Your part is the wall of an end stop on a loader's slides. A plastic buffer is screwed to its front, and a moving steel plate runs into that.

Datum is the middle of its lower edge. It's welded onto a 20 mm base plate, 110 mm wide. The buffer is 100 mm wide, covers heights 8 to 92 mm and has two M6 screws at ±28 mm, 76 mm up. A 15 mm rib, 75 mm high, is welded behind the middle.

On the beam's two stops the moving plate strikes between 16 and 40 mm up. At creep speed that's about 12 kN. If every switch and brake fails it's 73 kN, and then the stop may bend but must stay on. On the lift's stop the plate strikes between 38 and 62 mm up, with about 7 kN at creep speed and 36 kN at worst. 60 a year.

At creep speed the load on the beam's stops is 12 kN, 28 mm above the weld. On a 100 × 15 mm section that bends the plate to about 90 MPa even without the rib, and 7 kN at 50 mm on the lift's stop gives about the same, so daily mishaps leave no mark. At 73 kN the bare plate would see about 545 MPa. There it relies on the rib, and some bending is accepted.

It is S235, laser-cut and drilled in a jig. The 100 mm width matches the buffer's and leaves 5 mm of base on each side for the weld. At 95 mm it ends just above the buffer. The upper corners are cut off by 15 mm.

Two M6 threads run right through the 15 mm, above the struck strip, so the buffer is changed from the front.

The model, in CadQuery:

```python
"""Stop upright, drawn lying on its back: its height runs along Y from the lower edge, and the buffer sits on the face at z = 15."""

import cadquery as cq

stop_base_t = 20
stop_w = 100
stop_h = 95
stop_t = 15
stop_corner = 15
buffer_screw_z = 96
buffer_holes_l = 56
buffer_thread = 6

upright = (
    cq.Workplane("XY")
    .box(stop_w, stop_h, stop_t, centered=(True, False, False))
    .edges("|Z")
    .edges(">Y")
    .chamfer(stop_corner)
    .faces(">Z")
    .workplane(origin=(0, buffer_screw_z - stop_base_t, stop_t))
    .pushPoints([(-buffer_holes_l / 2, 0), (buffer_holes_l / 2, 0)])
    .hole(buffer_thread)
)

result = upright
```
